A 4 mm pipette holder lies against a flat cradle and must be held by one thumbscrew, then freed in seconds. This part presses it down.

Datum: the cradle's face is y = 0, x runs along the holder, z across it.

1. The holder's axis is at z = 5, 2 mm in front of the face, at y = -2. A ledge on the face, 2.6 mm high and from z = 7 up, keeps it there. The face's lower edge is at z = -4.
2. Thumbscrew: M3, at x = -10.5, z = 0, with a 6.5 mm head. Fingers tighten it to about 215 N. A spring, 4.1 mm across, surrounds it between face and plate.
3. Guide pin: 2 mm, at x = -14.9, z = 0. It is a grooved pin: its plain half slides in the cradle, and its ridged half is driven into this part.
4. The holder must not slide under 10 N along its axis, at friction of 0.15.
5. Neighbours: a lug ends at x = -19.5, and a nut of 8.5 mm turns about x = 0.
6. Touched daily and wiped with alcohol. 200 a year.

One screw has to press a holder that lies beside it, so the part works as a lever. A heel stands on the cradle's face at the lower edge, the screw pulls in the middle, and the toe presses the holder.

The heel is 4 mm high, the same as the holder, so the plate lies level when shut. It is 1.8 mm wide, which leaves the spring 0.15 mm. From heel to screw is 3.1 mm and from screw to holder 5 mm, so the holder gets 215 x 3.1 / 8.1 = 82 N. Gripped on two sides, it resists 2 x 0.15 x 82 = 25 N, against the 10 asked.

The plate is 2 mm thick and 11.5 mm long, between lug and nut. At the holes 6.1 mm of width remains, and bending there reaches about 100 MPa. Brass bears that, mills cleanly and takes chrome, which suits alcohol and fingers.

The screw's hole is 3.4 mm for free movement. The pin's is reamed to 2 mm, so its ridges bite and keep the plate square.

Sharp edges would scratch the fingers and catch the cloth that meet this part daily. The outer ones are therefore broken by 0.2 mm before the plate is chromed. That leaves the heel a foot 1.4 mm wide about the same middle, so the 3.1 mm to the screw stands.

The part in OpenSCAD (millimetres):

```openscad
// Clamp plate. Its heel stands on the cradle, its toe presses the holder; a pin keeps it square, and a spring lifts it as the screw is eased.

$fn = 96;
eps = 0.02;

CLEAR = 3.4;  // M3 clearance
DOWEL_D = 2;
CRADLE_Z = -4;
HOLDER_D = 4;
HOLDER_Z = 5;
CLAMP_X = -10.5;
CLAMP_ENDS = [-17, -5.5];
CLAMP_T = 2;
CLAMP_PIN_X = -14.9;
CLAMP_FRONT = -HOLDER_D - CLAMP_T;
CHAMFER = 0.2;  // for fingers and cloth

// A box between the pairs x, y and z, with all its edges chamfered by c.
module block(x, y, z, c) {
    low = [x[0], y[0], z[0]];
    size = [x[1] - x[0], y[1] - y[0], z[1] - z[0]];
    hull()
        for (inset = [[0, c, c], [c, 0, c], [c, c, 0]])
            translate(low + inset)
                cube(size - 2 * inset);
}

// A hole through the plate, along y.
module bore(x, d) {
    translate([x, CLAMP_FRONT - eps, 0])
        rotate([-90, 0, 0])
            cylinder(d = d, h = CLAMP_T + 2 * eps);
}

difference() {
    // the corner between heel and plate stays as milled
    union() {
        block(CLAMP_ENDS, [CLAMP_FRONT, -HOLDER_D], [CRADLE_Z, HOLDER_Z + 0.6], CHAMFER);
        // the heel runs on through the plate to its front
        block(CLAMP_ENDS, [CLAMP_FRONT, 0], [CRADLE_Z, CRADLE_Z + 1.8], CHAMFER);
    }
    bore(CLAMP_X, CLEAR);
    bore(CLAMP_PIN_X, DOWEL_D);
}
```
